On two short shafts in a robot's wrist, something must keep a gear at its distance from a ball bearing. Both shafts have the same arrangement.

Take as zero the bearing's far face, which is held by the shaft's shoulder. The shaft is 17.01 mm thick, and the bearing's inner ring reaches from 0 to 22.2. That ring is about 27 mm across at its face, and the balls and cage begin outside it. The gear's near face must stand at 66. Its bore has a 0.5 mm chamfer.

An M6 bolt in the shaft's end draws the gear on, and can press the stack together with up to 15 kN. Everything turns together, in grease, so the part carries no torque. The housing round it is bored 36 mm. Two go into each robot: 6,000 a year.

The part is only a strut, so plain tube will do. Its length follows from the stack: 66 − 22.2 = 43.8 mm.

I take seamless precision tube of normalised mild steel E235, 25 mm outside with a 3.5 mm wall. Its 18 mm bore is 0.99 mm wider than the shaft's ground seat. Ordinary tube, 21.3 mm outside with a 2 mm wall, has a bore of 17.3 mm, but only on paper: it may be 0.5 mm thinner outside and 10% thicker in the wall. Its bore is then 16.4 mm, and it won't go on. Even when my tube sits 0.5 mm off centre, its outside stays within the bearing's 27 mm inner ring, so it can't rub on the cage, and it reaches past the chamfer in the gear's bore to solid metal.

The ring of metal measures 236 mm². At 15 kN that is 63 MPa, about a quarter of what mild steel stands before it yields.

The end at the bearing is worse off. The corner of the bearing's bore is rounded by 1 to 1.5 mm, so its flat face begins only at 19 to 20 mm. That leaves at least 177 mm² under the tube, and 85 MPa at most, while mild steel yields at 235. The 21.3 mm tube would have only 73 to 42 mm² there, and 206 to 355 MPa. Its end could crush, and the gear would then lose its distance.

The tube is sawn a little long and both ends are ground. That sets the length and makes the ends square, so the gear isn't pushed askew when the bolt pulls it home.

CAD program (FreeCAD, mm):

```python
"""Gear sleeve. z = 0 is its end at the bearing, which is 22.2 from the brief's zero."""

import FreeCAD as App
import Part
from FreeCAD import Vector

B3303 = (17, 47, 22.2)
SIDE_GEARS_AT = 112
GEAR_SEAT = 46  # the brief's zero; this and SIDE_GEARS_AT are measured from a point 46 further back on the shaft's axis

d = 25  # wide enough to rest on the bearing's flat face, which begins at 19 to 20
wall = 3.5
length = SIDE_GEARS_AT - GEAR_SEAT - B3303[2]

result = Part.makeCylinder(d / 2, length).cut(Part.makeCylinder(d / 2 - wall, length))
Part.show(result)
```
